Two of these plates (400 a year) carry a conveyor's drive under its frame; sizes are in mm from the drive shaft's axis, x uphill and y towards the frame. Each hangs on M8 screws at y 170, x −79, −41, 209 and 247, lets the shaft through (25 there, turned from 30 bar), and takes a bearing (three M8 on radius 38, the first at +y), its cover (three M6 on radius 48.5, midway between), a torque arm (M8 at 140, 40 and 175, 40), blocks (M6 at x −89 and 181, y 96 and 140), a 13.9 trimming spigot (218, 76.5), a 20 cable tube (95, 46) and an M5 clip (202, 42). A 20 axle slides along y 118 from x −60 to 140 and must come out downhill; guards with M5 screws follow the free edges, clear of the belt at radius 78, and the bearing carries up to 1 kN.

Everything in the drive is located from this plate, so one flat piece holds all the positions. It is laser cut from 8 mm mild steel, then drilled and tapped in a jig. At 8 thick, an M8 thread is one diameter long, so the bearing and the torque arm need no nuts inside the box.

Three of the edges lie about 90 from the shaft. With 2.5 mm guards inside them, the belt at radius 78 still has some 9 to spare.

The axle runs in a slot 20.4 wide that is open at the downhill edge, so the axle slides straight out. The M6 holes at x −89 lie on both sides of the slot, and the block screwed there ties its open mouth.

Powder coating would spoil the fits, so the threads, the slot and the spigot's seat are masked.

The model, in OpenSCAD:

```openscad
// Side plate. The drive shaft's axis is at DRIVE, not at the origin; x is uphill and y towards the frame.

$fn = 96;

CLEAR_5 = 5.5;
CLEAR_8 = 9;
SLOT = 26;
DRIVE_BAR_PITCH = 38;
SEAT_D = 20;
SIDE_T = 8;
DRIVE = [-690, -196];
SNUB = [-472, -118];
TAKE_UP = [-640, -78];
TUBE = [-595, -150];
DRIVE_CLIP = [-488, -154];
CAM_D = 13.9;
THROW = 1.5;
CAM = [SNUB.x, SNUB.y - THROW];
STROKE = 200;
DRAWN_IN = -550;
SIDE_OUTLINE = [[-428, -16], [-798, -16], [-776, -238], [-705, -308], [-428, -155]];
DRIVE_BARS = [-750, -462];
GUARD_SCREW = 13;
// edge of the outline, gap at its start, gap at its end, screw pitch
GUARDS = [
    [1, 43, 3, 50],  // End guard
    [2, 3, 5, 44],   // Corner guard
    [3, 5, 4, 250],  // Flat guard
    [4, 4, 65, 24],  // Nip guard
];
SHAFT_BAR = 30;
UNIT_BOLTS = [for (a = [90, 210, 330]) 38 * [cos(a), sin(a)]];
COVER_BOLTS = [for (a = [30, 150, 270]) 48.5 * [cos(a), sin(a)]];
SPIGOT = 20;
ARM_SCREWS = [[-550, -156], [-515, -156]];
BLOCK_PITCH = 44;
CYLINDER_BLOCK = [-509, 12];
GUARD_BLOCK = [-779, 12];

function about(centre, points) = [for (p = points) centre + p];

function pair(x, y, pitch) = [[x - pitch / 2, y], [x + pitch / 2, y]];

function block_screws(block) = [for (s = [-1, 1]) [block.x, TAKE_UP.y + s * BLOCK_PITCH / 2]];

// A point p in a guard's place on the side plate's rim (y points inward).
function guard_edge(guard, p) =
    let (
        k = guard[0],
        first = guard[1],
        last = guard[2],
        a = SIDE_OUTLINE[k],
        b = SIDE_OUTLINE[(k + 1) % len(SIDE_OUTLINE)],
        way = (b - a) / norm(b - a),
        length = round(norm(b - a)) - first - last
    )
    a + way * (first + length / 2 + p.x) + [-way.y, way.x] * p.y;

GUARD_SCREWS = [for (g = GUARDS) for (p = pair(0, GUARD_SCREW, g[3])) guard_edge(g, p)];
DRIVE_SCREWS = [for (x = DRIVE_BARS) for (p = pair(x, -SLOT, DRIVE_BAR_PITCH)) p];

module holes(d, points) {
    for (p = points)
        translate(p) circle(d = d);
}

// open behind the guard block, where the tension pulley comes out
module pulley_slot() {
    d = SEAT_D + 0.4;
    hull()
        holes(d, pair(DRAWN_IN - STROKE, TAKE_UP.y, 2 * STROKE + 1));
}

linear_extrude(SIDE_T)
difference() {
    offset(r = 6) offset(delta = -6) polygon(SIDE_OUTLINE);
    pulley_slot();
    holes(CAM_D + 0.3, [CAM]);
    holes(SHAFT_BAR + 6, [DRIVE]);
    holes(SPIGOT + 0.3, [TUBE]);
    holes(CLEAR_8, DRIVE_SCREWS);
    holes(CLEAR_5, GUARD_SCREWS);
    holes(8, concat(about(DRIVE, UNIT_BOLTS), ARM_SCREWS));
    holes(6, concat(about(DRIVE, COVER_BOLTS), block_screws(CYLINDER_BLOCK), block_screws(GUARD_BLOCK)));
    holes(5, [DRIVE_CLIP]);
}
```
